One piece should close both openings of a drinking lid when its cap is shut: the spout and the air vent. Heights are in mm above the jar's rim, distances back from the spout's centre.

The spout's top is at 25, 22 inside and 25.2 outside. The vent is a post 28.5 back, its top at 18, 4.2 across with a 1.8 hole.

The shut cap's underside is at 27.7. From it, over the spout, hangs a boss 14 across, with a 14.5 barb whose upper side is at 23.2. Over the vent hangs a peg, 2.6 across and 5 long.

The latch leaves the cap a few tenths of play, and the spout must stay tight through it. In a bag, 0.15 m of liquid stands against both. It touches the drink and is taken off for washing. One per blender, a million a year.

Two openings at different heights, and a cap with play, call for something soft that bends more than it compresses: food-grade silicone of 50 Shore A, pressed in one piece.

A hub with a 13.7 mm bore snaps over the boss and rests on its barb. From it a brim spreads to 28 mm, past the spout's rim all round. The brim is 2.4 mm thick and its lower face lies at 24.4, so the spout pushes it up by 0.6 mm. Above it 0.9 mm is free, so it bends and follows the cap.

A strap of 4 x 1.4 mm carries the vent's plug, which so cannot get lost. The plug has a 2.3 mm hole that grips the peg, and its 4.8 mm end covers the post. It is 10.3 mm long and is pressed by 0.6 mm, only 6%. That makes the vent the weaker seal, and it should be leak-tested first.

The part in CadQuery (millimetres):

```python
"""Spout seal."""

import cadquery as cq

SPOUT_Y = -14.5
SPOUT_R = 12.6
SPOUT_H = 25
SEAL_T = 2.4
SEAL_SQUEEZE = 0.6
BOSS_R = 7
BOSS_H = 5.5
VENT_Y = 14
VENT_H = 18
PEG_D = 2.6
PEG_H = 5
CAP_Z = 11.5
CAP_H = 18
CAP_WALL = 1.8

top, face = CAP_Z + CAP_H - CAP_WALL, SPOUT_H - SEAL_SQUEEZE
bore, hub, brim, low = BOSS_R - 0.15, BOSS_R + 1.8, SPOUT_R + 1.4, top - BOSS_H + 1

seal = (
    cq.Workplane("XZ")
    .moveTo(bore, low)
    .lineTo(hub, low)
    .lineTo(hub, face)
    .lineTo(brim - 0.8, face)
    .tangentArcPoint((0.8, 0.8))
    .lineTo(brim, face + SEAL_T - 0.8)
    .tangentArcPoint((-0.8, 0.8))
    .lineTo(hub, face + SEAL_T)
    .lineTo(hub, top)
    .lineTo(bore + 0.55, top)
    .lineTo(bore, top - 0.7)
    .close()
    .revolve(360, (0, 0, 0), (0, 1, 0))
)

strap = cq.Workplane("XY", origin=(0, SPOUT_R, face + SEAL_T / 2)).box(
    4, VENT_Y - SPOUT_Y - SPOUT_R, 1.4, centered=(True, False, True)
)

plug_h = top - VENT_H + SEAL_SQUEEZE
plug = cq.Workplane(
    obj=cq.Solid.makeCone(2.4, 2.7, plug_h, cq.Vector(0, VENT_Y - SPOUT_Y, top - plug_h))
)
peg_hole = (
    cq.Workplane("XY", origin=(0, VENT_Y - SPOUT_Y, top))
    .circle(PEG_D / 2 - 0.15)
    .extrude(-(PEG_H + 0.5))
)

result = seal.union(strap).union(plug).cut(peg_hole)
```
